Two parallel rails carry the backrest pad of an adjustable bench; design one. Measure from the hinge axis toward the head end:

- hinge: a 10 mm rod across the rail, at 0
- strut pivot: an M10 bolt across the rail, at 377 mm
- pad nuts, M6, above the rail: at 97 and 665 mm
- the pad's board: from -5 to 735 mm, lying on the rail

The rail must not show beyond the pad's head end. The worst case is a 120 kg user who sits down there: 600 N on each rail at its end, with the strut pivot as the support. The pad screws are tightened from below and must not crush the rail. Make 20,000 a year.

The rail is a beam that overhangs its strut, so the section at the strut pivot decides. I choose 25 mm square S355 tube with 1.5 mm walls. The rail ends at 715 mm, 20 mm short of the pad. 600 N at 338 mm is 203 N m, which gives about 215 MPa against a yield of 355. The pivot holes go through the side walls at mid-height, where they cost little strength.

It is sawn to 735 mm, with 20 mm beyond the hinge to leave metal round that hole. Both cross holes are 10.5 mm.

Each pad screw has a 6.6 mm hole right through, opened to 10.25 mm in the wall under the pad. A steel spacer drops in there and stands on the lower wall, so the screw clamps the spacer and not the hollow tube. All holes are drilled in a jig, and the rail is powder coated.

The part in FreeCAD (millimetres):

```python
"""Back rail.

z = 0 is the head end and the hinge is at z = 715; the pad lies on the +X side.
HINGE_AT, STRUT_AT and BACK_SCREWS are measured from the bolt on which the bench folds,
445 mm from the hinge toward the head end, and count positive toward the hinge.
"""

import FreeCAD as App
import Part
from FreeCAD import Vector

RAIL = 25
WALL = 1.5
CORNER = 3
ROD = 10
M6_HOLE = 6.6
PLAY = 0.5
PAD_SPACER_D = 10
HINGE_AT = 445
RAIL_END = 20
RAIL_L = 735
STRUT_AT, BACK_SCREWS = 68, (348, -220)


def square(size, length, r):
    """A length of square bar along z, with rounded corners."""
    bar = Part.makeBox(size, size, length, Vector(-size / 2, -size / 2, 0))
    upright = [e for e in bar.Edges if abs(e.Vertexes[0].Z - e.Vertexes[1].Z) > length / 2]
    return bar.makeFillet(r, upright)


RAIL_FOOT = HINGE_AT + RAIL_END - RAIL_L

tube = square(RAIL, RAIL_L, CORNER).cut(square(RAIL - 2 * WALL, RAIL_L, CORNER - WALL))

rod_holes = [
    Part.makeCylinder((ROD + 0.5) / 2, 2 * RAIL, Vector(0, -RAIL, y - RAIL_FOOT), Vector(0, 1, 0))
    for y in (HINGE_AT, STRUT_AT)
]

# A bolt's hole, opened up in the first wall so that a spacer drops in.
screws = [y - RAIL_FOOT for y in BACK_SCREWS]
screw_holes = [
    Part.makeCylinder(M6_HOLE / 2, 2 * RAIL, Vector(-RAIL, 0, z), Vector(1, 0, 0))
    for z in screws
]
spacer_holes = [
    Part.makeCylinder(
        (PAD_SPACER_D + PLAY / 2) / 2, RAIL / 2, Vector(RAIL / 4, 0, z), Vector(1, 0, 0)
    )
    for z in screws
]

result = tube
for hole in rod_holes + screw_holes + spacer_holes:
    result = result.cut(hole)

Part.show(result)
```
